- The job: close the front of a flooded underwater vehicle, and leave its camera window and two lamps a free view.
- Datum: x to port, y aft, z up, in mm.
- Window frame: a rim of 54 x 25, centred on (0, -8), front face at y 6.5. The camera behind it has a very wide lens.
- Lamps: round necks of 30 mm at (±96, 0), front faces at y 60.5, shining forward.
- Fixing: two upright metal tabs with front faces at y 50 and holes for 2.9 mm screws at (±70.5, -12), driven from behind.
- The body covers follow on behind a curve through (0, 36), (±61, 50), (±103, 64) and (±145, 73), seen from above.
- Fresh and sea water on both sides, no pressure difference; knocks against walls and piles. The nose must flood and drain.
- 3,000 a year.

Everything here faces forward, so I mould the nose in PC-ABS and draw it forward out of the tool. The same cavity then forms the window's bevel and both lamp recesses without slides. The wall is 2 mm, and paint covers it. But the ring round the window's mouth, between the bevel and its flat back at y 8.5, is over 4 mm thick as drawn. It cools last and can sink, and paint won't hide that: its back must be cored out to leave 2 mm before the tool is cut.

Around the window the opening clears the rim by 0.2 to 0.3 mm, then flares to about 70 x 35 mm within about 3 mm, to stay out of the wide view. Each lamp sits at the bottom of a bowl that starts at about 31 x 31 mm and widens forward, so the beam can spread. The hole in it is 31 mm for the 30 mm neck.

Two bosses with 2.3 mm pilots end on the tabs at y 50 and take the screws from behind, so no head shows. Seven chin slots, 3.2 x 7 mm at 7.5 mm pitch, let water in and out.

The part in CadQuery (millimetres):

```python
"""Nose fairing."""

import math
import cadquery as cq

NOSE_Y, TAIL_Y = -3, 378
BODY_ROWS = [(8, 43, 15, -30), (25, 63, 27, -42), (55, 78, 39, -55), (100, 88, 50, -65), (160, 93, 56, -68), (220, 91, 53, -65), (280, 81, 44, -53), (330, 61, 30, -38), (362, 34, 13, -23)]
CHEEK_Y = 32
CHEEK_ROWS = [(39, 69, 20, 15, 15), (51, 74, 35, 23, 23), (70, 78, 48, 29, 27), (100, 77, 55, 34, 29), (135, 70, 53, 40, 28), (175, 57, 46, 42, 24), (205, 45, 39, 34, 20)]
FULL_TOP, FULL_BELLY = 2.2, 2.5
SPINE_X, SPINE_STEP, SPINE_EDGE = 40, 1.5, 1
WALL = 2
SEAM_GAP = 0.4
SEAM_FRONT_Z = 0
SEAM_REAR_Z = -5
BROW_SEAM = [(0, 36), (20, 37.2), (42, 42.5), (61, 50), (82, 58), (103, 64), (125, 69), (145, 73)]
CHIN_SLOTS, CHIN_PITCH, CHIN_Z, CHIN_SLOT = 7, 7.5, -34.5, (3.2, 7)
RECESS_Y, RECESS_MOUTH = 7, (35.5, 17.5, 30, 14.5)
LAMP_X, LAMP_Y, LAMP_NECK_D = 96, 60.5, 30
LAMP_BOWL = [(62, 81, 111, 15), (59, 79.5, 116, 17), (53, 78.5, 119.5, 18.5), (43, 77.8, 121, 20), (28, 77.2, 122, 21.5)]  # y, inner x, outer x, half height
NOSE_SCREW = (70.5, -12)
NOSE_TAB_Y = 50
DRAFT = 0.6
CORNER_R = WALL / 2
BOSS_R = 0.6
WALL_RUN = 50  # a corner longer than this lies between walls, a shorter one round a boss
HULL_Z = -8
FRAME_RIM = (54, 25)
SIDES = (1, -1)


def curve(xs, ys):
    """The natural cubic spline through the points, as a function."""
    h = [b - a for a, b in zip(xs, xs[1:])]
    bend, carry = [0.0] * len(xs), [0.0] * len(xs)
    for i in range(1, len(h)):
        pivot = 2 * (h[i - 1] + h[i]) - h[i - 1] * carry[i - 1]
        carry[i] = h[i] / pivot
        bend[i] = (6 * ((ys[i + 1] - ys[i]) / h[i] - (ys[i] - ys[i - 1]) / h[i - 1]) - h[i - 1] * bend[i - 1]) / pivot
    for i in range(len(h) - 1, 0, -1):
        bend[i] -= carry[i] * bend[i + 1]

    def value(x):
        i = min(max(sum(start <= x for start in xs) - 1, 0), len(h) - 1)
        b = (x - xs[i]) / h[i]
        a = 1 - b
        return a * ys[i] + b * ys[i + 1] + ((a**3 - a) * bend[i] + (b**3 - b) * bend[i + 1]) * h[i] ** 2 / 6

    return value


def ease(x, start, end):
    t = min(max((x - start) / (end - start), 0), 1)
    return t * t * (3 - 2 * t)


def slope(degrees):
    return math.tan(math.radians(degrees))


def inset(size, y, wall):
    """A profile's size at y, taken in by a wall that is measured square to the profile."""
    return min(size(y + wall * math.sin(k / 20)) - wall * math.cos(k / 20) for k in range(-30, 31))


def full(angle, power):
    """A point of the unit superellipse."""
    c, s = math.cos(angle), math.sin(angle)
    r = (abs(c) ** power + abs(s) ** power) ** (-1 / power)
    return r * c, r * s


def through(points, closed=False):
    return cq.Edge.makeSpline([cq.Vector(*p) for p in points], periodic=closed, parameters=list(range(len(points) + closed)))


def body_angle(y):
    return math.acos(min(max(1 - 2 * (y - NOSE_Y) / (TAIL_Y - NOSE_Y), -1), 1))


def body_section(y, wall):
    """The body's outline at y: the raised spine, a step to each side of it, and one curve round flanks and belly."""
    knots = [0, *(body_angle(row[0]) for row in BODY_ROWS), math.pi]
    ends = [(0, 0), (HULL_Z, SEAM_REAR_Z), (HULL_Z, SEAM_REAR_Z)]
    width, top, bottom = (curve(knots, [a, *(row[k + 1] for row in BODY_ROWS), b]) for k, (a, b) in enumerate(ends))
    mid = HULL_Z + (SEAM_REAR_Z - HULL_Z) * ease(y, 0, 100)
    half = inset(lambda v: width(body_angle(v)), y, wall)
    high = inset(lambda v: top(body_angle(v)) - mid, y, wall)
    deep = inset(lambda v: mid - bottom(body_angle(v)), y, wall)
    step = SPINE_STEP * ease(y, 45, 110) * (1 - ease(y, 290, 340))
    ridge, edge = SPINE_X / 91 * (0.75 + 0.25 * ease(-y, -340, -160)) * (1 + 0.12 * ease(-y, -140, -50)), SPINE_EDGE / 91
    crown = lambda u: (1 - abs(u) ** FULL_TOP) ** (1 / FULL_TOP)
    spine = [(half * u, y, mid + high * crown(u)) for u in ((ridge - edge) * k / 3 for k in range(-3, 4))]
    first = math.atan2(crown(ridge + edge), ridge + edge)
    upper = [full(first * (1 - k / 5), FULL_TOP) for k in range(5)]
    lower = [full(-math.pi / 2 * k / 7, FULL_BELLY) for k in range(8)]
    flank = [(half * u, y, mid + (high - step * 1.1) * v) for u, v in upper] + [(half * u, y, mid + deep * v) for u, v in lower]
    flank += [(-x, y, z) for x, y, z in flank[-2::-1]]
    return cq.Wire.assembleEdges([
        through(flank),
        cq.Edge.makeLine(cq.Vector(*flank[-1]), cq.Vector(*spine[0])),
        through(spine),
        cq.Edge.makeLine(cq.Vector(*spine[-1]), cq.Vector(*flank[0])),
    ])


def main_body(wall=0):
    first, last = NOSE_Y + wall + 1.5, TAIL_Y - wall - 0.6
    a, b = body_angle(first), body_angle(last)
    return cq.Solid.makeLoft([body_section(NOSE_Y + (TAIL_Y - NOSE_Y) * (1 - math.cos(a + (b - a) * k / 25)) / 2, wall) for k in range(26)])


def cheek(side, wall=0):
    """The bulge round a lamp; it sinks into the body farther aft."""
    root = lambda y: math.sqrt(max(y - CHEEK_Y, 0))
    centre = curve([row[0] for row in CHEEK_ROWS], [row[1] for row in CHEEK_ROWS])
    sizes = [curve([0, *(root(row[0]) for row in CHEEK_ROWS)], [0, *(row[k] for row in CHEEK_ROWS)]) for k in (2, 3, 4)]
    sections, a, b = [], root(CHEEK_Y + wall + 0.8), root(CHEEK_ROWS[-1][0])
    for k in range(16):
        y = CHEEK_Y + (a + (b - a) * k / 15) ** 2
        outer = inset(lambda v: centre(v) + sizes[0](root(v)), y, wall)
        inner = -inset(lambda v: sizes[0](root(v)) - centre(v), y, wall)
        high, deep = (inset(lambda v: size(root(v)), y, wall) for size in sizes[1:])
        mid = SEAM_FRONT_Z + (SEAM_REAR_Z - SEAM_FRONT_Z) * ease(y, 88, 168)
        ring = [(-math.cos(j * math.pi / 8), math.sin(j * math.pi / 8)) for j in range(16)]
        points = [(side * ((outer + inner) / 2 + u * (outer - inner) / 2), y, mid + v * (high if v > 0 else deep)) for u, v in ring]
        sections.append(cq.Wire.assembleEdges([through(points, closed=True)]))
    return cq.Solid.makeLoft(sections)


def skin(wall=0):
    """The fairing as one solid; with a wall, the room inside it."""
    return main_body(wall).fuse(cheek(1, wall), cheek(-1, wall))


def rod(start, way, d, length, draft=0):
    """A pin or hole of diameter d at its start; it widens by the draft."""
    start, way = cq.Vector(*start), cq.Vector(*way)
    if draft:
        return cq.Solid.makeCone(d / 2, d / 2 + length * slope(draft), length, start, way)
    return cq.Solid.makeCylinder(d / 2, length, start, way)


def block(x, y, z):
    """A box between two values on each axis."""
    return cq.Solid.makeBox(abs(x[1] - x[0]), abs(y[1] - y[0]), abs(z[1] - z[0]), cq.Vector(min(x), min(y), min(z)))


def inside_corners(part, shortest=20, turn=45):
    """Each run of edges, of that length at least, where two faces meet in a hollow corner that turns by so many degrees or more."""
    sides, hollow = [], []
    for face in part.Faces():
        for edge in face.Edges():
            known = next((pair for pair in sides if pair[0][1].isSame(edge)), None)
            if known is None:
                sides.append([(face, edge)])
            else:
                known.append((face, edge))

    def is_hollow(face, other, point):
        """Square to the corner's bisector there is material beside a hollow corner, and air beside an outer one."""
        a, b = face.normalAt(point), other.normalAt(point)
        return a.getAngle(b) > math.radians(turn) and part.isInside(point + (a - b) * 0.02)

    for (face, edge), (other, _) in (pair for pair in sides if len(pair) == 2):
        if any(is_hollow(face, other, edge.positionAt(t)) for t in (0.1, 0.5, 0.9)):
            hollow.append(edge)
    if not hollow:
        return []
    middle = lambda edge: cq.Vertex.makeVertex(*edge.positionAt(0.5).toTuple())
    return [[edge for edge in hollow if run.distance(middle(edge)) < 0.01] for run in cq.Wire.combine(hollow) if run.Length() > shortest]


def oval(y, x, z, half_width, half_height, power=2):
    points = [(x + half_width * u, y, z + half_height * v) for u, v in (full(k * math.pi / 12 + math.pi / 2, power) for k in range(24))]
    return cq.Wire.assembleEdges([through(points, closed=True)])


def ahead_of_brow(shift):
    """All that lies ahead of the seam round the nose, moved aft by shift."""
    line = [(-x, y + shift) for x, y in BROW_SEAM[:0:-1]] + [(x, y + shift) for x, y in BROW_SEAM]
    return (
        cq.Workplane("XY", origin=(0, 0, -90))
        .spline(line)
        .lineTo(line[-1][0], -40)
        .lineTo(line[0][0], -40)
        .close()
        .extrude(180)
        .val()
    )


def lamp_bowl(side, wall):
    """The recess in front of a lamp; with a wall, its back."""
    moves = [(wall * back, wall * out) for back, out in ((0.85, 0.7), (0.55, 0.9), (0.2, 1), (0, 1), (0, 1))]
    return cq.Solid.makeLoft([oval(y + back, side * (a + b) / 2, 0, (b - a) / 2 + out, h + out) for (y, a, b, h), (back, out) in zip(LAMP_BOWL, moves)])


def window_recess():
    """The bevel from the window's frame out to a barrel-shaped mouth."""
    def outline(y, side, crown, x, z):
        points = [(x, z), (0, crown), (-x, z), (-side, 0), (-x, -z), (0, -crown), (x, -z), (side, 0), (x, z)]
        return cq.Wire.assembleEdges([cq.Edge.makeThreePointArc(*(cq.Vector(u, y, HULL_Z + v) for u, v in points[k : k + 3])) for k in range(0, 8, 2)])

    x, z = FRAME_RIM[0] / 2 + 0.2, FRAME_RIM[1] / 2 + 0.2
    tight = (x + 0.1, z + 0.1, x, z)
    flare = lambda k: [a + (b - a) * k for a, b in zip(tight, RECESS_MOUTH)]
    return cq.Solid.makeLoft([outline(RECESS_Y + 3, *tight), outline(RECESS_Y, *tight), outline(RECESS_Y - 3.5, *flare(1)), outline(RECESS_Y - 10.5, *flare(2))], True)


def nose_openings():
    slots = [
        cq.Solid.extrudeLinear(oval(4, (k - (CHIN_SLOTS - 1) / 2) * CHIN_PITCH, CHIN_Z, CHIN_SLOT[0] / 2, CHIN_SLOT[1] / 2, 3), [], cq.Vector(0, 24, 0))
        for k in range(CHIN_SLOTS)
    ]
    return [window_recess(), *slots, *(rod((s * LAMP_X, LAMP_Y - 3, 0), (0, 1, 0), LAMP_NECK_D + 1, 8) for s in SIDES)]


def nose_bosses():
    x, z = NOSE_SCREW
    return [rod((s * x, NOSE_TAB_Y, z), (0, -1, 0), 6, 32, DRAFT).cut(rod((s * x, NOSE_TAB_Y, z), (0, -1, 0), 2.3, 32, -0.5)) for s in SIDES]


def nose_room():
    """The hollow, rounded behind the cheeks' creases."""
    room = skin(WALL).intersect(block((-150, 150), (-10, BROW_SEAM[-1][1] + 2), (-80, 80))).clean()
    room = room.fillet(CORNER_R + WALL, sum(inside_corners(room, turn=20), []))
    return room.cut(block((-70, 70), (-10, RECESS_Y + 1.5), (-50, 40)), *(lamp_bowl(s, WALL) for s in SIDES), *nose_bosses())


def nose_outside():
    """The nose as a solid, with the ends of the screw bosses, and the backs of the lamp bowls, which reach aft under the body covers."""
    behind = [lamp_bowl(s, WALL + 0.5).intersect(cheek(s, WALL + 0.3)).clean() for s in SIDES]
    behind += [rod((s * NOSE_SCREW[0], NOSE_TAB_Y + 1, NOSE_SCREW[1]), (0, -1, 0), 9, 8) for s in SIDES]
    front = skin().intersect(ahead_of_brow(-SEAM_GAP / 2)).clean()
    return front.fuse(*behind).cut(*(lamp_bowl(s, 0) for s in SIDES))


def make_nose():
    nose = nose_outside().clean()
    nose = nose.cut(nose_room()).clean()
    nose = nose.cut(*nose_openings()).clean()
    nose = nose.fillet(CORNER_R, sum(inside_corners(nose, WALL_RUN), [])).clean()
    nose = nose.fillet(BOSS_R, sum(inside_corners(nose), [])).clean()
    return cq.Workplane(obj=nose)


result = make_nose()
```
